- One phase of the low-voltage side of a dry transformer: 231 V, 144 A continuous.
- The core gives 5.13 V a turn.
- Wound on an insulating tube 96 x 216 mm outside, with 5 mm corners, 334 mm long. The conductor keeps 12 mm from both ends.
- Room outside the tube: 30 mm on the two long sides, which lie in the core's windows; 45 mm at front and back.
- Cooling air rises unaided, and only at front and back.
- Loss at most 210 W at 120 °C. Metal cost matters.
- A bar 30 mm wide is welded to each end of the conductor.
- Must stay put when a short circuit drives some 4 kA through it.
- 1,800 a year.

231 / 5.13 gives 45 turns. I wind them in aluminium foil, 305 x 0.5 mm, one turn a layer. Neighbouring turns then differ by only 5 V, and 0.075 mm of aramid between them is enough. The build is 45 × 0.575 = 26 mm, inside the 30 mm at the sides. Foil over the full height also lets the current settle opposite the other winding's, which keeps lengthwise forces low in a fault.

A mean turn is about 0.72 m, so the conductor is 32 m long and has 8.4 mΩ at 120 °C: 144² × 0.0084 = 174 W. Copper would take less room, but room isn't short here and it costs more.

Heat from the inner turns would have to cross the whole build. So I open a 12 mm duct at front and back after 13 mm of winding. The sides stay solid. The outside comes to 148 x 292 mm, and the winding is 310 mm high with its interleaf.

CAD program (OpenSCAD, mm):

```openscad
// Secondary winding. Aluminium foil with aramid paper between the turns, wound on the former, with a duct at half its build.

$fn = 96;

STACK = 186;
PAD_T = 4;
WEDGE_T = 3;
CLAMP_IN = STACK / 2 + PAD_T;
COIL_H = 334;
MARGIN = 12;                    // from the conductor to the coil's end
WINDING_H = COIL_H - 2 * MARGIN;
BORE_X = 45;
BORE_Y = CLAMP_IN + WEDGE_T;
BORE_R = 2;
FORMER_T = 3;
FORMER_END = 8;
FORMER_X = BORE_X + FORMER_T;
FORMER_Y = BORE_Y + FORMER_END;
FORMER_R = BORE_R + FORMER_T;
SECONDARY_T = 26;
DUCT = 12;
UNDER_DUCT = SECONDARY_T / 2;   // what is wound on the former before the duct

// The coil when so much is wound on the former: alike all round, and longer by the ducts at its ends.
module turn_outline(build = 0, ducts = 0) {
    offset(r = FORMER_R + build)
        square([2 * (FORMER_X - FORMER_R),
                2 * (FORMER_Y - FORMER_R + ducts * DUCT)], center = true);
}

// What the duct and its sticks take up at both ends; the sticks' tails stop short of a feather edge.
module duct_room() {
    difference() {
        turn_outline(UNDER_DUCT, 1);
        square([2 * (FORMER_X + SECONDARY_T),
                2 * (FORMER_Y - FORMER_R + (FORMER_R + UNDER_DUCT) / 4)], center = true);
        turn_outline(UNDER_DUCT);
    }
}

translate([0, 0, MARGIN])
    linear_extrude(height = WINDING_H)
        difference() {
            turn_outline(SECONDARY_T, 1);
            turn_outline();
            duct_room();
        }
```
